Low in the spine of a hospital robot, warm air has to be blown out backward and the 24 V supply shared out. One part closes the spine's back there and carries both units.

Heights are from the floor, x from the middle, positive to the left as seen from behind.
- Spine: two uprights, 220 mm over their outsides, with M4 threads at x = ±92, heights 360 and 480.
- Fan, 80 x 80 x 25 mm, 85 g, centred at (0, 415), on the outside; M4 screws on a 71.5 mm square, air way 76 mm.
- Terminal block, 44 x 90 mm, 170 g, outside at (-64, 420); M4 screws 50 above and below its middle.
- Another panel begins at 535, as at the spine's front, where leads pass beneath it. The deck is at 296.
- Both units must be changeable from behind, with this part in place.
- 100 a year.

With only 255 g to carry, this is a flat sheet: 3 mm 5052, laser cut, no bends. It measures 208 x 175 mm with 6 mm corners, so it stays 6 mm inside the spine's edges and stops at 515, leaving a 20 mm gap under the next panel, the same as at the front, where leads pass.

Technicians reach only the outside, so nothing may need a nut held behind. The six unit holes are 5.4 mm, for M4 clinch nuts pressed in from the inner face; 3 mm of sheet holds these well. The four fixing holes are 4.5 mm, since the threads are in the uprights.

The fan opening is the full 76 mm, so the sheet's edge doesn't choke the flow. The fan's square of screws clears it: at 50.6 mm from the centre they keep about 10 mm of metal to the opening.

CAD program (FreeCAD, mm):

```python
"""Rear panel. y is the height from the floor; z = 0 is the outer face, and z = 3 the inner one, from which the nuts are pressed in."""

import FreeCAD as App
import Part
from FreeCAD import Vector

DOOR_Z = 420
SHEET = 3
COLUMN_X = 110
PANEL_X = 92
TERMINALS_AT = (-64, DOOR_Z)
PANELS = {"low": (340, 515, (360, 480))}
UNITS = {"Terminal block": (44, 90, 28, 10, (0, 50))}
FAN_Z = 415
FAN_SCREWS = 71.5
CLEAR = {4: 4.5}


def grid(dx, dy, x=0, y=0):
    return [(x + i * dx / 2, y + j * dy / 2) for i in (-1, 1) for j in (-1, 1)]


def plate(corner, w, h, r, t, holes):
    """A flat plate on z = 0, with plain holes (x, y, d)."""
    x, y = corner
    blank = Part.makeBox(w, h, t, Vector(x, y, 0))
    upright = [e for e in blank.Edges if e.BoundBox.ZLength > t / 2]
    blank = blank.makeFillet(r, upright)
    return blank.cut([Part.makeCylinder(d / 2, t + 2, Vector(x, y, -1)) for x, y, d in holes])


def unit_bolts(name, places):
    dx, dy = UNITS[name][4]
    return [(x + side * dx, y + side * dy) for x, y in places for side in (-1, 1)]


FAN_BOLTS = grid(FAN_SCREWS, FAN_SCREWS, 0, FAN_Z)
TERMINAL_BOLTS = unit_bolts("Terminal block", [TERMINALS_AT])


def panel_screws(name):
    return [(side * PANEL_X, z) for side in (-1, 1) for z in PANELS[name][2]]


def panel(name, holes):
    """A panel of the column: x across, y up."""
    foot, top, _ = PANELS[name]
    width = 2 * COLUMN_X - 12
    return plate((-width / 2, foot), width, top - foot, 6, SHEET, [(*at, CLEAR[4]) for at in panel_screws(name)] + holes)


result = panel("low", [(*at, 5.4) for at in FAN_BOLTS + TERMINAL_BOLTS] + [(0, FAN_Z, 76)])
Part.show(result)
```
